The collision sensor of a welding torch has its switch in an open pocket on top. A cover must keep spatter out and come off for setting the switch. Datum: the rear edge of the housing's flat top, on the centre line; x runs forward. Sizes in mm.

- Flat top: x 0 to 44, y ±28, with a 1 mm chamfer down to each side at y ±29; in front of that a brow, y ±9, carries it on to x 47.
- Pocket: x 4 to 42.5, y ±14.
- Four bolt wells of 9.5 at x 7 and 37, y ±22, also to be covered.
- Tapped holes: M3, 6.5 deep, at x 22, y ±22.
- The switch's two screw heads, 3.8 across, stand 0.3 above the top at x 39.8, y ±3.25. They shift 0.8 either way in x when the switch is set.
- Hot spatter falls on it; nothing may catch on passing cables.
- 400 a year.

Spatter would burn into plastic, so the cover is aluminium. At this volume it is milled from plate, with no tool to pay for.

The plate is 3 mm thick and follows the flat top, so it closes the pocket and the four bolt wells together. A beak runs on over the brow to x 47. Its front is cut at 45 degrees down to 0.5 mm, so only a low edge is left. The beak stays within the brow. A plate that tapered to it from the full width would overhang the housing's front face on both sides by up to almost 3 mm, and a cable drawn up that face could hook under it. So everywhere outside y ±9 the front edge stops at x 44, flush with that face, and the beak's flanks run forward from it at 45 degrees.

The switch's screws stand 0.3 mm proud. A recess 1 mm deep in the underside, x 26.5 to 43 and y ±10, clears them by 0.7 mm in height at every setting, and by 0.5 mm in front at the foremost one. A raised pad 2 mm high lies over the whole of this recess and makes up for the metal taken out. It ends at x 43 as well, so that it doesn't jut out over the chamfer of the front edge.

Two M3 screws hold the cover. Their heads are countersunk 6.8 mm wide, and the upper edges have 1 mm chamfers, so cables slide over it.

The model, in build123d:

```python
"""Sensor cover. The brief's datum is at x = 51 here; z counts up from the housing's flat top."""

import math
from collections import namedtuple
from build123d import *

PITCH = {2: 0.4, 3: 0.5, 4: 0.7, 5: 0.8, 6: 1, 8: 1.25}
CLEAR = {2: 2.4, 3: 3.4, 4: 4.5, 5: 5.5, 6: 6.6, 8: 9}
CORNER_R = 3.2
BOX_X = (51, 95)
BOX_Z = (11.5, 28.5)  # unlike the cover's own z, counted from the axis of the housing's round front; the flat top is at 28.5
BOX_HALF = 29
NOSE_D = 53
NOSE_X = 100.5
NOSE_BEVEL = 2.5
BROW_HALF = NOSE_D / 2 * math.sqrt(2) - BOX_Z[1]  # half the width of the brow, whose flanks rise at 45 degrees from the housing's round front
LID_T, LID_PAD, LID_PAD_X, LID_SCREWS = 3, 2, (68, 94), [(73, -22), (73, 22)]
BEAK_X, BEAK_SLOPE = NOSE_X - NOSE_BEVEL, 4.5
BEAK_ROOT, BEAK_TIP = BROW_HALF - 1.5, BROW_HALF - 4.5  # half its width; even the rounded inside corners at its root stay within the brow
DOG_X = 83.5
POCKET_X = (55, 93.5)
POCKET_HALF = 14
Holes = namedtuple("Holes", "kind points way d depth through pitch")
WAYS = {"+X": (1, 0, 0), "-X": (-1, 0, 0), "+Y": (0, 1, 0), "-Y": (0, -1, 0), "+Z": (0, 0, 1), "-Z": (0, 0, -1)}


def holes(kind, way, at, spots, d, to, through=False, pitch=None):
    """Holes that go along way from the coordinate at to the coordinate to; spots give their other two coordinates."""
    axis = "XYZ".index(way[1])
    points = [(*spot[:axis], at, *spot[axis:]) for spot in spots]
    return Holes(kind, points, WAYS[way], d, abs(to - at), through, pitch or (PITCH[d] if kind == "tap" else None))


def outline(axis, at, *corners):
    """A sketch square to an axis from corners in the other two coordinates, each with its radius if it has one."""
    k = "XYZ".index(axis)
    spots = [Vector(*c[:k], at, *c[k:2]) for c in corners]
    face = Face(Wire.make_polygon(spots))
    for spot, corner in zip(spots, corners):
        if len(corner) > 2:
            face = face.fillet_2d(corner[2], [face.vertices().sort_by_distance(spot)[0]])
    return face


def rectangle(axis, at, first, second, radius=None):
    """A rectangular sketch square to an axis, from the limits of the other two coordinates."""
    return outline(axis, at, *[(first[a], second[b], radius) if radius else (first[a], second[b]) for a, b in ((0, 0), (1, 0), (1, 1), (0, 1))])


Y = Vector(0, 1, 0)
Z = Vector(0, 0, 1)
LID_HOLES = holes("drill", "-Z", LID_T, LID_SCREWS, CLEAR[3], 0, True)
LID_SINK_D, LID_RECESS = 6.8, 1

with BuildPart() as part:
    extrude(outline("Z", 0, (BOX_X[0], -BOX_HALF, 2), (BOX_X[1], -BOX_HALF, 2), (BOX_X[1], -BEAK_ROOT, CORNER_R), (BEAK_X, -BEAK_TIP, 3), (BEAK_X, BEAK_TIP, 3), (BOX_X[1], BEAK_ROOT, CORNER_R), (BOX_X[1], BOX_HALF, 2), (BOX_X[0], BOX_HALF, 2)), LID_T, Z)
    chamfer(part.edges().group_by(Axis.Z)[-1], 1)
    extrude(rectangle("Z", LID_T, LID_PAD_X, (-POCKET_HALF, POCKET_HALF), 7), LID_PAD, Z)
    chamfer(part.edges().group_by(Axis.Z)[-1], 1)
    extrude(outline("Y", -BOX_HALF, (BEAK_X, LID_T + LID_PAD - BEAK_SLOPE), (BEAK_X, LID_T + LID_PAD), (BEAK_X - BEAK_SLOPE, LID_T + LID_PAD)), 2 * BOX_HALF, Y, mode=Mode.SUBTRACT)
    extrude(rectangle("Z", 0, (DOG_X - 6, POCKET_X[1] + 0.5), (-10, 10), CORNER_R), LID_RECESS, Z, mode=Mode.SUBTRACT)  # room for the switch's screws
    with Locations(*LID_HOLES.points):
        CounterSinkHole(LID_HOLES.d / 2, LID_SINK_D / 2, counter_sink_angle=90)

result = part.part
```
